Design the grip that joins a mains cable to its hard plug face. The datum is the back of that face, which measures 27.5 × 20 mm.

- On the datum stands a hub 19.2 × 9.2 mm and 1.2 mm long, then a lip 21 × 12 mm and 1 mm thick. Windows lead from the groove between them to pockets in the hub's rear. Two upright ribs, 1.2 × 9 mm and 7 mm apart, stand on the lip and end level with the pins.
- Three crimped pins end 6 mm behind the datum: the live two 14 mm apart and 2 mm below the cable's axis, earth midway and 2 mm above it. Their insulated cores run to the cable's sheath, which is PVC, 6.5 mm across, and begins at 14 mm.
- The cable is pulled with 60 N and bent sideways again and again. None of this may reach the crimps.
- Live crimps and cores must be enclosed for good.
- Everything must end within 57 mm of the datum, inside 32 × 24 mm.
- The press opens up and down only.
- Yearly need: 1,000,000.

Plasticised, flame-retardant PVC bonds to the PVC sheath and fills the groove, windows and pockets, so I mould it over the wired end in one shot. The tool parts at the cable's axis.

The solid block is 14.5 mm high and narrows to 21.5 mm at its rear, 21.5 mm behind the datum. It covers the lip by about 1 mm at the sides. Top and bottom each have a label field 0.5 mm deep.

A relief follows, tapering from 13.5 to 11.8 mm and ending at 41 mm. The sheath is therefore buried for 27 mm, and 60 N puts 60 / (π × 6.5 × 27) = 0.11 MPa on the bond. Five rows of slots, 2.1 mm wide and 3.3 mm apart, make the relief flexible; they close on the inside of a bend and so limit it. They stop at 8.5 mm diameter, which leaves 1 mm over the sheath. Each row is cut in two opposite quarters that open along the press's pull. The first slot starts 10 mm behind the sheath's cut end.

The model, in CadQuery:

```python
"""Plug body. x runs back along the cable's axis from the plug's mating face, so the brief's datum is at x = 20 (SHROUD_L)."""

from math import copysign, cos, radians, sin, tan
import cadquery as cq

POLE_PITCH, EARTH_OFFSET = 14, 4
RECESS_L = 17
POWER = [(side * POLE_PITCH / 2, -EARTH_OFFSET / 2) for side in (1, -1)]
EARTH = (0, EARTH_OFFSET / 2)
POLES = [*POWER, EARTH]
DRAFT = 1
CORD_D = 6.5
CORE_D, CORE_LAY = 2.35, 1.55
SHEATH_X = 34  # where the sheath begins, well inside the solid block
EARTH_BOW = (3.4, 3)  # y, z of the crest of the earth core's slack, which makes it the last to go taut
STUB_L = 68
RELIEF_ROOT_D, RELIEF_TIP_D, RELIEF_R = 13.5, 11.8, 1.5
SLEEVE_D = 8.5  # the floor of the notches
NOTCH_W, NOTCH_ROWS, NOTCH_PAST = 2.1, 5, 1.5
BLOCK_W, BLOCK_REAR_W, BLOCK_H, BLOCK_END, BLOCK_CORNER_R, BLOCK_EDGE_R = 23.5, 21.5, 14.5, 41.5, 2.5, 2.2
FIELD_X, FIELD_L, FIELD_W, FIELD_DEPTH, FIELD_R = 31, 15, 16, 0.5, 0.5
PLUG_L, PLUG_NOTCH_X, PLUG_NOTCH_PITCH = 61, 45, 3.3
SHROUD_L = 20
HUB_W, HUB_H, HUB_L, HUB_R = 19.2, 9.2, 1.2, 1.5
LIP_W, LIP_H, LIP_T = 21, 12, 1
POCKET_W, POCKET_H, POCKET_R, WINDOW_W = 3.4, 2.8, 0.6, 2.2
DIVIDER_T, DIVIDER_H = 1.2, 9
LIP_END = SHROUD_L + HUB_L + LIP_T
BARREL_D, PIN_END, BORE_L, FUNNEL_L, CRIMP_AF = 3.2, 26, 3.5, 0.7, 2.8


def across(x):
    return cq.Workplane("YZ", origin=(x, 0, 0))


def relief(start, end, notch_x, pitch):
    """A tapered sleeve; each row has two opposite notches, a quarter turn from those of the next."""
    tip_x = end - RELIEF_TIP_D / 2 * tan(radians(4 * DRAFT))
    half = (
        cq.Sketch()
        .polygon([(start - 1, 0), (end, 0), (tip_x, RELIEF_TIP_D / 2), (start - 1, RELIEF_ROOT_D / 2), (start - 1, 0)])
        .vertices(">>X[-2]")
        .fillet(RELIEF_R)
    )
    sleeve = cq.Workplane("XY").placeSketch(half).revolve(360, (0, 0, 0), (1, 0, 0))
    core = across(start).circle(SLEEVE_D / 2).extrude(end - start)
    wider = RELIEF_ROOT_D * tan(radians(DRAFT))
    for row in range(NOTCH_ROWS):
        for up in (1, -1):
            side, past = (up, 0) if row % 2 else (-up, NOTCH_PAST)
            notch = (
                cq.Workplane("XY", origin=(notch_x + row * pitch, side * (RELIEF_ROOT_D / 2 - past), 0))
                .rect(NOTCH_W, RELIEF_ROOT_D)
                .workplane(offset=up * RELIEF_ROOT_D / 2)
                .rect(NOTCH_W + wider, RELIEF_ROOT_D + wider)
                .loft(ruled=True)
            )
            sleeve = sleeve.cut(notch.cut(core))
    return sleeve


def cord_end(terminals, start_x, end_x):
    """One end of the sheath, and the cores that fan out from it to the terminals (y, z); earth takes a bow on its way."""
    end = across(SHEATH_X).circle(CORD_D / 2).extrude(end_x - SHEATH_X)
    for at, angle, bow in zip(terminals, (-30, 210, 90), ([], [], [cq.Vector((start_x + SHEATH_X) / 2, *EARTH_BOW)])):
        stops = [cq.Vector(start_x, *at), *bow, cq.Vector(SHEATH_X, CORE_LAY * cos(radians(angle)), CORE_LAY * sin(radians(angle)))]
        arcs = []
        for here, there in zip(stops, stops[1:]):
            middle = (here + there) * 0.5
            turn = cq.Edge.makeTangentArc(here, cq.Vector(1, 0, 0), middle)
            arcs += [turn, cq.Edge.makeTangentArc(middle, turn.tangentAt(1), there)]
        core = across(start_x).center(*at).circle(CORE_D / 2).sweep(cq.Wire.assembleEdges(arcs))
        end = end.union(core)
    return end


def crimped_barrel(at):
    """The crimp barrel of a pin, filled by its conductor."""
    crimp_x, funnel_x = PIN_END - BORE_L, PIN_END - FUNNEL_L
    return (
        across(SHROUD_L).center(*at).circle(BARREL_D / 2).extrude(crimp_x - SHROUD_L)
        .union(across(crimp_x).center(*at).polygon(6, CRIMP_AF / cos(radians(30))).extrude(funnel_x - crimp_x))
        .union(across(funnel_x).center(*at).circle(BARREL_D / 2).extrude(FUNNEL_L))
    )


def hub_pockets():
    # Seen from the back, with z downwards, so that each pocket lies opposite its pole
    back = cq.Plane(origin=(LIP_END, 0, 0), xDir=(0, 1, 0), normal=(-1, 0, 0))
    outline = cq.Sketch().push(POLES).rect(POCKET_W, POCKET_H).reset().vertices().fillet(POCKET_R)
    return cq.Workplane(back).placeSketch(outline).extrude(LIP_END - SHROUD_L, taper=DRAFT)


def carrier_hub():
    # The plug body locks behind the lip of this hub, and is tied round it through pockets and windows
    hub = across(SHROUD_L).rect(HUB_W, HUB_H).extrude(HUB_L).edges("|X").fillet(HUB_R)
    lip = across(LIP_END - LIP_T).rect(LIP_W, LIP_H).extrude(LIP_T).edges("|X").fillet(HUB_R)
    windows = (
        across(SHROUD_L)
        .pushPoints([(y, copysign(HUB_H / 2, -z)) for y, z in POLES])
        .rect(WINDOW_W, HUB_H / 2)
        .extrude(HUB_L)
    )
    # Dividers keep stray strands apart; they stand upright, so that the crimp dies pass between them
    outline = (
        cq.Sketch()
        .push([(-POLE_PITCH / 4, 0), (POLE_PITCH / 4, 0)])
        .rect(DIVIDER_T, DIVIDER_H)
        .reset()
        .vertices()
        .fillet(DIVIDER_T / 3)
    )
    dividers = across(LIP_END).placeSketch(outline).extrude(PIN_END - LIP_END, taper=DRAFT)
    return hub.union(lip).cut(hub_pockets()).cut(windows).union(dividers)


def plug_outside():
    side = [(RECESS_L, -BLOCK_W / 2), (BLOCK_END, -BLOCK_REAR_W / 2)]
    plan = (
        cq.Sketch()
        .polygon([*side, *[(x, -y) for x, y in reversed(side)], side[0]])
        .vertices(">X")
        .fillet(BLOCK_CORNER_R)
    )
    plug = (
        cq.Workplane("XY")
        .placeSketch(plan)
        .extrude(BLOCK_H / 2, taper=DRAFT)
        .faces(">Z")
        .edges("not <X")
        .fillet(BLOCK_EDGE_R)
    )
    # Label field on top, and the same underneath
    field = (
        cq.Workplane("XY", origin=(FIELD_X, 0, BLOCK_H / 2))
        .rect(FIELD_L, FIELD_W)
        .extrude(-FIELD_DEPTH)
        .edges("|Z")
        .fillet(FIELD_R)
    )
    plug = plug.cut(field).mirror("XY", union=True)
    plug = plug.cut(across(0).rect(2 * BLOCK_W, 2 * BLOCK_H).extrude(SHROUD_L))
    return plug.union(relief(BLOCK_END, PLUG_L, PLUG_NOTCH_X, PLUG_NOTCH_PITCH))


body = plug_outside()
for room in (carrier_hub(), *[crimped_barrel(at) for at in POLES], cord_end(POLES, PIN_END, STUB_L)):
    body = body.cut(room)

result = body
```
